This part closes the top of a measuring bridge's leg and joins it to the beam. The leg is an aluminium box tube, 60 x 115 mm outside with 4 mm walls, and its end lies 6 mm below the beam. Datum: tube centre at the beam's underside, x across the narrow side, y along the wide one. Two M8 x 25 screws come down through the beam's 10 mm wall at x = 0, y = 1.5 and 25.5. Two 6 mm dowels, 20 mm long, stand at (0, -31.5) and (16, 13.5); half of each enters the beam. A 4 mm air tube passes down at (-17, 14). The joint keeps the bridge square and carries up to 350 N downwards. The tube's inside varies by a few tenths. 300 a year are needed.

The tube is too thin to thread and too inexact to locate anything, so the head must give the beam a true face and take up the tube's tolerance. I mill it from solid 6061.

A 6 mm flange with the tube's outline stands on the tube's end, so the downward load goes straight into the walls. Below it a plug reaches 34 mm into the tube. It is 0.5 mm smaller than the bore on every side; epoxy fills that gap, so the head can be set square while it cures. A 1 mm chamfer leads the plug in.

The M8 threads are 18 mm deep for 15 mm of screw. Dowels are pressed into 5.98 mm holes, 11.5 mm deep. They stand only 48 mm apart, so two round holes in the beam can fit them. A 9 mm hole lets the air tube through. Only the flange's rim is painted. Its top and underside, the plug and all holes stay bare, since paint would spoil the true face and the fits, and weaken the epoxy's grip.

The part in build123d (millimetres):

```python
"""Leg head. Its flange stands on the tube's end."""

import math
from collections import namedtuple
from build123d import *

UP = (0, 0, 1)
CUT = Mode.SUBTRACT
TABLE_Z = 725
TUBE_HOLE = 9
COLUMN_TOP = 640
BEAM_Y = -30
BEAM_X = (-443, 435)
BEAM_W = 120
BEAM_WALL = 10
LEG_W = 60
LEG_D = 115
LEG_WALL = 4
LEG_R = 4
LEG_X = BEAM_X[1] - LEG_W / 2
LEG_Y = (BEAM_W - LEG_D) / 2
LEG_HEAD_T = 40
LEG_FLANGE, LEG_GAP, LEAD_IN = 6, 0.5, 1  # the gap takes up the tube's tolerance, and is filled with epoxy
LEG_TUBE = (-17, 14)
TABLE = Pos(0, 0, TABLE_Z)
BEAM = TABLE * Pos(0, BEAM_Y, COLUMN_TOP)
LEG = TABLE * Pos(LEG_X, BEAM_Y + LEG_Y, 0)
PITCH = {3: 0.5, 4: 0.7, 5: 0.8, 6: 1, 8: 1.25, 20: 2.5}
DOWEL_PRESS = 5.98
DOWEL_DEPTH = 11.5


def spot(point, out=UP, along=None):
    """A place whose z points along out, and whose x along the other direction."""
    return Location(Plane(point, x_dir=along, z_dir=out))


def level(z):
    return Plane.XY.offset(z)


def both(half):
    return -half, half


def oblong(us, vs, r=0):
    return [(us[0], vs[0], r), (us[1], vs[0], r), (us[1], vs[1], r), (us[0], vs[1], r)]


def outline(plane, corners):
    """A polygon; a corner's third number is its radius."""
    with BuildSketch(plane) as sketch:
        Polygon(*[c[:2] for c in corners], align=None)
        for u, v, r in (c for c in corners if len(c) > 2 and c[2]):
            fillet(sketch.vertices().sort_by_distance((u, v, 0))[0], r)
    return sketch.sketch


def prism(plane, corners, depth, mode=Mode.ADD):
    extrude(outline(plane, corners), amount=depth, dir=plane.z_dir, mode=mode)


def rods(places, d, z0, z1, mode=Mode.ADD):
    with Locations(*[p * Pos(0, 0, (z0 + z1) / 2) for p in places]):
        Cylinder(d / 2, abs(z1 - z0), mode=mode)


Bolts = namedtuple("Bolts", "kind d length grip seats")


def bolts(kind, d, length, grip, datum, out, points):
    """A pattern of screws: their heads bear at the points, and grip is what they pass before the thread."""
    return Bolts(kind, d, length, grip, [datum * spot(p, out) for p in points])


def local(places, datum):
    return [datum.inverse() * p for p in places]


def tapped(places, d, depth):
    rods(places, d, 0, -depth, CUT)
    rods(places, round(d - PITCH[d], 1), 0, -depth - 3 * PITCH[d], CUT)


def tap(datum, *patterns, through=0):
    for b in patterns:
        mouths = [p * Pos(0, 0, -b.grip) for p in local(b.seats, datum)]
        if through:
            rods(mouths, b.d, 0.5, -through - 0.5, CUT)
        else:
            tapped(mouths, b.d, math.ceil(b.length - b.grip + 2 * PITCH[b.d]))


def dowels(datum, out, points):
    """Places on a joint's face; a dowel is pressed in behind it, and the other piece slips over what stands out."""
    return [datum * spot(p, out) for p in points]


def press_holes(datum, places, depth=DOWEL_DEPTH):
    rods(local(places, datum), DOWEL_PRESS, 0, -depth, CUT)


LEG_BOLTS = bolts("Screw", 8, 25, BEAM_WALL, BEAM, UP, [(LEG_X, y, BEAM_WALL) for y in (4, 28)])
LEG_DOWELS = dowels(BEAM, UP, [(LEG_X, -29, 0), (LEG_X + 16, 16, 0)])


def leg_plug(zs, lead, back=LEG_GAP):
    """Goes into the leg's tube, with a lead-in round its lower (0) or upper (1) end."""
    x, y = LEG_W / 2 - LEG_WALL, LEG_D / 2 - LEG_WALL
    with BuildPart() as plug:
        prism(level(zs[0]), oblong(both(x - LEG_GAP), (LEG_GAP - y, y - back), 2), zs[1] - zs[0])
        chamfer(plug.edges().group_by(Axis.Z)[-lead], LEAD_IN)
    return plug.part


datum, plug = LEG * Pos(0, 0, COLUMN_TOP), leg_plug((-LEG_HEAD_T, -LEG_FLANGE), 0)
with BuildPart() as head:
    add(plug)
    prism(level(-LEG_FLANGE), oblong(both(LEG_W / 2), both(LEG_D / 2), LEG_R), LEG_FLANGE)
    rods([Pos(*LEG_TUBE)], TUBE_HOLE, 0, -LEG_HEAD_T, CUT)
    tap(datum, LEG_BOLTS)
    press_holes(datum, LEG_DOWELS)

result = head.part
```
